A small distance sensor under a robot's nose watches the floor ahead, looking 44° below level. Its holder has a flat back of 62 × 18 mm, with two 2.2 mm tapping screws 53 mm apart and a plug in the middle. That back must sit 34 mm above a shelf and 53 mm ahead of two M4 threads in the shelf, which are 44 mm apart. The removable hood lifts off over the sensor and leaves a gap 64 mm wide between its stiffening lips. Sensor and holder weigh only some grams, but the aim must survive driving over floor edges and each removal of the hood. For 350 robots a year.

If the hood carried the sensor, every removal would disturb its aim and pull its lead. The bracket therefore stands on the shelf and reaches forward under the hood.

One bend is enough. A foot 29 mm long lies on the shelf, and from it a tab rises forward at 46° to the level, square to the sensor's line of sight. The angle is made in the press brake, so there is nothing to adjust. The tab is 62 mm wide, as wide as the sensor's holder, and clears the hood's lips by 1 mm a side. This width also keeps 2 mm 5052 sheet stiff for a load of a few grams.

The laser cuts two 4.3 mm foot holes, two 2.4 mm holes for the tapping screws and a 14 × 9 mm window for the plug. Tumbling takes the sharp edges off.

CAD program (CadQuery, mm):

```python
"""Chin bracket. Aims the floor sensor from the shelf; the hood lifts off over it.

Drawn where it stands in the robot: forward is -x, the shelf's top lies at z = 642 and its two threads at x = -222.
"""

import math
import cadquery as cq

BOND = 0.1  # adhesive line
HOOD_Z = 650
CHIN = 2
CHIN_X = -263
CHIN_LEAN = 44
CHIN_SENSOR = 27
SHELF_Z = (638, 642)
BULKHEAD = 2
CHIN_FEET = [(-222, -22), (-222, 22)]
SENSOR_TAB = (62, 12)
SENSOR_SCREWS = [(-26.5, 0), (26.5, 0)]
BEZEL_BACK = 7.7


def sin(angle):
    return math.sin(math.radians(angle))


def cos(angle):
    return math.cos(math.radians(angle))


def tan(angle):
    return math.tan(math.radians(angle))


def chin_plane(wall=0):
    """The facet under the nose, about its sensor; the normal points out."""
    origin = (CHIN_X - CHIN_SENSOR * sin(CHIN_LEAN), 0, HOOD_Z + CHIN_SENSOR * cos(CHIN_LEAN))
    facet = cq.Plane(origin=origin, xDir=(0, -1, 0), normal=(-cos(CHIN_LEAN), 0, -sin(CHIN_LEAN)))
    return cq.Plane(origin=facet.toWorldCoords((0, 0, -wall)), xDir=facet.xDir, normal=facet.zDir)


def bend(point, z):
    """Where the tab's face through a point comes down to the height z."""
    return (point.x + (point.z - z) * tan(CHIN_LEAN), z)


seat = chin_plane(CHIN + BOND + BEZEL_BACK)
front_tip = seat.toWorldCoords((0, SENSOR_TAB[1], 0))
back_tip = seat.toWorldCoords((0, SENSOR_TAB[1], -BULKHEAD))
foot_end = CHIN_FEET[0][0] + 10
bottom, top = SHELF_Z[1], SHELF_Z[1] + BULKHEAD
outer, inner = bend(front_tip, bottom), bend(back_tip, top)

# The bent sheet; the inside radius is the thickness
bracket = (
    cq.Workplane("XZ")
    .polyline([
        (foot_end, bottom),
        outer,
        (front_tip.x, front_tip.z),
        (back_tip.x, back_tip.z),
        inner,
        (foot_end, top),
    ])
    .close()
    .extrude(SENSOR_TAB[0] / 2, both=True)
    .edges(cq.selectors.NearestToPointSelector((outer[0], 0, outer[1])))
    .fillet(2 * BULKHEAD)
    .edges(cq.selectors.NearestToPointSelector((inner[0], 0, inner[1])))
    .fillet(BULKHEAD)
)

# Holes for the shelf's threads
feet = cq.Workplane("XY", origin=(0, 0, bottom)).pushPoints(CHIN_FEET).circle(4.3 / 2).extrude(BULKHEAD)

# For the bezel's screws and the sensor's plug
screws = cq.Workplane(seat).pushPoints(SENSOR_SCREWS).circle(2.4 / 2).extrude(-BULKHEAD)
plug = (
    cq.Workplane(seat)
    .placeSketch(cq.Sketch().rect(14, 9).vertices().fillet(2))
    .extrude(-BULKHEAD)
)

result = bracket.cut(feet).cut(screws).cut(plug)
```
